Two proximity switches must be held beside a small gripper, side by side and parallel, so that they look at moving steel targets. The user slides each one to its distance and then fixes both with a single screw.
- Datum: the screw's axis on the gripper's flat side face.
- Switches: smooth cylinders 4 mm in diameter. Axes 3.5 mm out from the face and 3.8 mm to either side of the screw.
- Screw: countersunk M3 × 12, head 6 mm, into a thread in the face 5.9 mm deep.
- The face also has a 2 mm hole, 1.5 mm deep, 5 mm to one side of the screw, in line with the two switches. It may be used to stop the holder from turning.
- The switches must not be dented, and are changed often by rental users.
- Indoor, dry; 3,000 a year.

One screw has to grip two switches, so the clamp is a springy block. Two 4.1 mm bores are joined by a 1 mm slit, and the screw between them draws the slit shut on both switches. Acetal bends and springs back many times and is too soft to dent a switch body.

It is injection moulded, parted at the seating face with 0.6° of draft. Both bores and the slit run the same way, so a single slide forms them.

The block is 14 × 7.4 mm and 7.2 mm high. That leaves about 1.1 mm outside each bore, 1.4 mm under it and 1.6 mm over it. A pip 1.8 mm in diameter and 1 mm long enters the hole in the face. With 0.1 mm of play at 5 mm from the screw, the bores stay within about 1° of their line.

The part in CadQuery (millimetres):

```python
"""Switch clamp. Stands on its seating face, with the bores along X. The screw draws the slit shut on both switches."""

import cadquery as cq

CLAMP_W = 14
CLAMP_L = 7.4
CLAMP_H = 7.2
CLAMP_CHAMFER, CLAMP_BEVEL, CLAMP_DRAFT = 0.4, 0.7, 0.6
SWITCH_D, SWITCH_PLAY, SWITCH_SPAN, SWITCH_OUT, SLIT = 4, 0.1, 7.6, 3.5, 1
CLAMP_HOLE = 3.2
CLAMP_SINK = 6.2
PIP_D = 1.8
PIP_L = 1
PIP_Y = 5


def switch_bores():
    """Both bores of the clamp and the slit between them."""
    return (
        cq.Workplane("YZ", origin=(0, 0, SWITCH_OUT))
        .rect(SWITCH_SPAN, SLIT)
        .extrude(CLAMP_L, both=True)
        .pushPoints([(-SWITCH_SPAN / 2, 0), (SWITCH_SPAN / 2, 0)])
        .circle((SWITCH_D + SWITCH_PLAY) / 2)
        .extrude(CLAMP_L, both=True)
    )


bevels = (
    cq.Workplane("YZ")
    .pushPoints([(-CLAMP_W / 2, CLAMP_H), (CLAMP_W / 2, CLAMP_H)])
    .polygon(4, 2 * CLAMP_BEVEL)
    .extrude(CLAMP_L, both=True)
)

clamp = (
    cq.Workplane("XY")
    .rect(CLAMP_L, CLAMP_W)
    .extrude(CLAMP_H, taper=CLAMP_DRAFT)
    .edges("not <Z")
    .chamfer(CLAMP_CHAMFER)
    .cut(bevels)
    .cut(switch_bores())
    .copyWorkplane(cq.Workplane("XY", origin=(0, 0, CLAMP_H)))
    .cskHole(CLAMP_HOLE, CLAMP_SINK, 90)
)

# Pip that keeps the bores in line with the targets
pip = cq.Workplane("XY", origin=(0, PIP_Y, 0)).circle(PIP_D / 2).extrude(-PIP_L)

result = clamp.union(pip)
```
